- 50,000 a year are needed, one for each electricity meter, to show that the meter has been inspected. It goes on after calibration.
- Place: the flat left side wall of the plastic housing. Its centre lies 24.5 mm from the meter's back and 2.5 mm below the middle of the mounting rail.
- Free wall: from the rail recess, 4.5 mm from the back, to the housing's seam at 37.4 mm.
- A seal label follows. It is an ellipse, 21 mm across the seam and 31 mm along it, 0.1 mm thick, centred on the seam 1 mm below the rail's middle. It must trap an edge of this part, so that the mark can't be taken off while the seal is whole, and leave more than half of the mark in view.
- No load apart from handling. Indoors, dusty, -10 to +45 °C.

The mark has to stay readable and yet be caught under the seal label, so its size follows from where that label ends.

The label's lower edge lies about 27 mm from the meter's back. A disc of 14 mm diameter centred at 24.5 mm reaches 24.5 + 7 = 31.5 mm. About 4.5 mm of it therefore lies under the label and 9.5 mm stays in view. Its lower edge, at 17.5 mm, is 13 mm clear of the rail recess.

It is clear PET film, 0.1 mm thick, with adhesive on the back. The label has to stick down across the disc's edge, and a step of 0.1 mm is small enough for a film of the same thickness to follow. A round outline has no corners to lift.

Blank clear film would show nothing on the grey wall, so the disc carries the inspection mark in dark print: a tick in a ring of 8 mm outside diameter, centred 2.3 mm from the disc's middle. The ring's line is 0.6 mm wide. The model has the print as outlined areas of the top face, without thickness. The disc goes on with the print toward the meter's back, so the mark ends at 24.5 - 2.3 + 4 = 26.2 mm, short of the label.

A steel-rule die cuts the disc from the printed sheet in one stroke.

The model, in CadQuery:

```python
"""Inspection sticker."""

import cadquery as cq

LABEL_T = 0.1
STICKER_D = 14
MARK_D, MARK_LINE, MARK_X = 8, 0.6, -2.3  # -x goes toward the meter's back
TICK = [(-0.6, -1.6), (1.9, 0.9), (1.3, 1.5), (-0.6, -0.4), (-1.6, 0.6), (-2.2, 0)]

sticker = cq.Workplane("XY").circle(STICKER_D / 2).extrude(LABEL_T)

# The inspection mark, a tick in a ring, is dark print on the top face.
# Its pieces lie within the film, and clean=False keeps their outlines on the face.
face = cq.Workplane("XY", origin=(MARK_X, 0, LABEL_T))
ring = face.circle(MARK_D / 2).circle(MARK_D / 2 - MARK_LINE).extrude(-LABEL_T / 2)
tick = face.polyline(TICK).close().extrude(-LABEL_T / 2)
sticker = sticker.union(ring, clean=False).union(tick, clean=False)

result = sticker
```
